- Air cylinder and lid of a vacuum valve. Datum: the top face of its 117 mm square housing.
- Below: a 111 mm register holds a loose ring of 84 mm bore, whose top at −5 mm must be clamped by four M8 screws on a 93 mm square.
- On the axis: a 17.97 mm stem with an 18 x 20 x 20 mm bush and a 17.8 x 2.4 mm seal. A spring (57/43 mm) ends at −5 mm and needs centring. A stop sleeve (27/18.5 mm) arrives at −26.8 mm.
- Above: a 100 mm piston, from 1.2 to 21.7 mm when shut, rises 25 mm. Its seal starts at 11.7 mm. A 104.2 x 1.9 mm cover and a circlip close the end.
- Connections: 1/8 pipe thread for air; round 4 mm sensors along the stroke.
- The spring's room must breathe to outside.
- 0.7 MPa with a factor of 1.5; spring 1,960 N, stop 3,100 N.
- Up to 80 mm above the datum; 2,000 a year.

The outline, port rib and two sensor grooves run the whole length, so a solid 6063-T6 extrusion gives them from the die. Turning from both ends adds the cylinder and guide.

- The 100 mm bore leaves 7.5 mm of wall at the channels: 0.7 · 50 / 7.5 = 4.7 MPa.
- The 5.2 mm spigot meets the ring first and leaves the seam 0.2 mm open, so the screws clamp the ring.
- The boss is 42 mm across at its root to centre the spring, and ends in the stop face. The bush lies 0.5 mm inside, clear of the blow.
- Air enters by a 2.5 mm hole below the piston seal.
- A slot, 1.5 mm deep, lets the spring's room breathe through the seam. It leaves 3.7 mm of floor; as a clamped plate this sees 0.75 · 0.7 · 50² / 3.7² = 96 MPa, under a yield of about 170 MPa.
- A 20° lead-in guides the piston seal past the cover's step.

The part in FreeCAD (millimetres):

```python
"""Bonnet: z = 0 is its face at the seam, 0.2 mm above the housing's top face."""

import math
import FreeCAD as App
import Part
from FreeCAD import Vector

EDGE = 0.5  # usual chamfer
LEAD = math.tan(math.radians(20))  # slope of the lead-ins that seals pass
WIDTH, CORNER, CORNER_R = 117, 7, 1
HALF = WIDTH / 2
CHANNEL_W, CHANNEL_DEEP, CHANNEL_FLANK = 81, 1, 1.5
RIB_W, RIB_H, RIB_FLANK = 25, 3, 1
SWITCH_PITCH, SWITCH_D, SWITCH_MOUTH, SWITCH_DEEP = 46.5, 4.4, 3.4, 5  # grooves for round 4 mm sensors
REGISTER_D = 111
REGISTER_DEEP = 9
SCREW_SQUARE = 93
HOLDER_T = 4
BONNET_L, SEAM = 56, 0.2
SPIGOT_D, SPIGOT_L = REGISTER_D - 0.1, REGISTER_DEEP - HOLDER_T + SEAM
BOSS_ROOT, BOSS_TIP, BOSS_L, BOSS_PILOT = 42, 30, 27, 7
CYLINDER_D, FLOOR_Z, CYLINDER_LEAD = 100, 0, 2  # 3040 N at 0.4 MPa, 5320 N at 0.7
BUSH_D = 20
BUSH_L = 20
ROD_CLEAR = 18.4
BUSH_TOP = BUSH_L + EDGE - BOSS_L  # the bush lies sunk, clear of the stop face
ROD_GROOVE_D = 22
ROD_GROOVE_W = 3.15
ROD_GROOVE_Z = -5.2
COVER_SEAT_D = 104.8
COVER_Z = 47.5
COVER_T = 1.9
CLIP_Z = COVER_Z + COVER_T + 0.1
CLIP_GROOVE_D = 110.2
CLIP_GROOVE_W = 3.15
SCREW_CLEAR, SINK_D, SINK_DEEP = 9, 14, 9
VENT_W, VENT_DEEP = 3.175, 1.5  # the spring's room breathes through this slot
VENT_IN, VENT_STEP = 40, 55  # radii of its inner end and of its way down the spigot
PILOT_Z = 12
PILOT_D = 9.728
PILOT_CORE = 8.6
PILOT_TAPPED, PILOT_DRILLED, FEED_D, FEED_Z = 7.6, 9, 2.5, 9.2

X, Y, Z = Vector(1, 0, 0), Vector(0, 1, 0), Vector(0, 0, 1)


def turned(*corners):
    """A turned piece: corners of its half section are (diameter, z)."""
    points = [Vector(d / 2, 0, z) for d, z in corners]
    return Part.Face(Part.makePolygon(points + points[:1])).revolve(Vector(), Z, 360)


def ridge(width, height, flank):
    """A trapezium on the profile's -y side, as long as the bonnet; a negative height goes into it."""
    points = [Vector(-width / 2, -HALF, 0), Vector(flank - width / 2, -HALF - height, 0),
              Vector(width / 2 - flank, -HALF - height, 0), Vector(width / 2, -HALF, 0)]
    return Part.Face(Part.makePolygon(points + points[:1])).extrude(Z * BONNET_L)


def upright(shape):
    """The edges that run along z."""
    return [e for e in shape.Edges if e.BoundBox.ZLength > BONNET_L / 2]


def outline():
    body = Part.makeBox(WIDTH, WIDTH, BONNET_L, Vector(-HALF, -HALF, 0))
    body = body.makeChamfer(CORNER, upright(body))
    body = body.makeFillet(CORNER_R, upright(body))
    channel = ridge(CHANNEL_W, -CHANNEL_DEEP, CHANNEL_FLANK)
    for angle in (90, 180, 270):
        body = body.cut(channel.rotated(Vector(), Z, angle))
    return body


def bonnet_body():
    body = outline().fuse(ridge(RIB_W, RIB_H, RIB_FLANK)).removeSplitter()
    y = SWITCH_DEEP - SWITCH_D / 2 - HALF
    for x in (-SWITCH_PITCH / 2, SWITCH_PITCH / 2):
        body = body.cut(Part.makeCylinder(SWITCH_D / 2, BONNET_L, Vector(x, y, 0)))
        body = body.cut(Part.makeBox(SWITCH_MOUTH, SWITCH_DEEP, BONNET_L, Vector(x - SWITCH_MOUTH / 2, y - SWITCH_DEEP, 0)))
    return body


def vent(start, top):
    """A slot from radius start out through the +y side, open downwards from top."""
    r = VENT_W / 2
    a, b = Vector(-r, start, top), Vector(-r, HALF, top)
    c, d = Vector(r, HALF, top), Vector(r, start, top)
    edges = [Part.makePolygon([a, b, c, d]).Edges, [Part.Arc(d, Vector(0, start - r, top), a).toShape()]]
    return Part.Face(Part.Wire(edges[0] + edges[1])).extrude(Z * -BOSS_L)


bonnet = bonnet_body()
spigot = turned((0, 0), (SPIGOT_D, 0), (SPIGOT_D, EDGE - SPIGOT_L), (SPIGOT_D - 2 * EDGE, -SPIGOT_L),
                (BOSS_ROOT, -SPIGOT_L), (BOSS_ROOT, -SPIGOT_L - BOSS_PILOT), (BOSS_TIP, -BOSS_L), (0, -BOSS_L))
bonnet = bonnet.fuse(spigot).removeSplitter()
bore = turned((0, -BOSS_L), (BUSH_D + 2 * EDGE, -BOSS_L), (BUSH_D, EDGE - BOSS_L), (BUSH_D, BUSH_TOP),
              (ROD_CLEAR, BUSH_TOP), (ROD_CLEAR, FLOOR_Z), (CYLINDER_D, FLOOR_Z), (CYLINDER_D, COVER_Z - CYLINDER_LEAD),
              (CYLINDER_D + 2 * CYLINDER_LEAD * LEAD, COVER_Z), (COVER_SEAT_D, COVER_Z),
              (COVER_SEAT_D, BONNET_L - EDGE), (COVER_SEAT_D + 2 * EDGE, BONNET_L), (0, BONNET_L))
bonnet = bonnet.cut(bore)
bonnet = bonnet.cut(Part.makeCylinder(ROD_GROOVE_D / 2, ROD_GROOVE_W, Vector(0, 0, ROD_GROOVE_Z)))
bonnet = bonnet.cut(Part.makeCylinder(CLIP_GROOVE_D / 2, CLIP_GROOVE_W, Vector(0, 0, CLIP_Z)))
for x in (-SCREW_SQUARE / 2, SCREW_SQUARE / 2):
    for y in (-SCREW_SQUARE / 2, SCREW_SQUARE / 2):
        bonnet = bonnet.cut(Part.makeCylinder(SCREW_CLEAR / 2, BONNET_L, Vector(x, y, 0)))
        bonnet = bonnet.cut(Part.makeCylinder(SINK_D / 2, SINK_DEEP, Vector(x, y, BONNET_L - SINK_DEEP)))
pilot = Vector(0, -HALF - RIB_H, PILOT_Z)
bonnet = bonnet.cut(Part.makeCylinder(PILOT_D / 2, PILOT_TAPPED, pilot, Y))
bonnet = bonnet.cut(Part.makeCylinder(PILOT_CORE / 2, PILOT_DRILLED, pilot, Y))
# enters below the piston seal
bonnet = bonnet.cut(Part.makeCylinder(FEED_D / 2, HALF, Vector(0, -HALF, FEED_Z), Y))
for start, z in ((VENT_IN, -SPIGOT_L), (VENT_STEP, 0)):
    bonnet = bonnet.cut(vent(start, z + VENT_DEEP))

result = bonnet.removeSplitter()
Part.show(result)
```
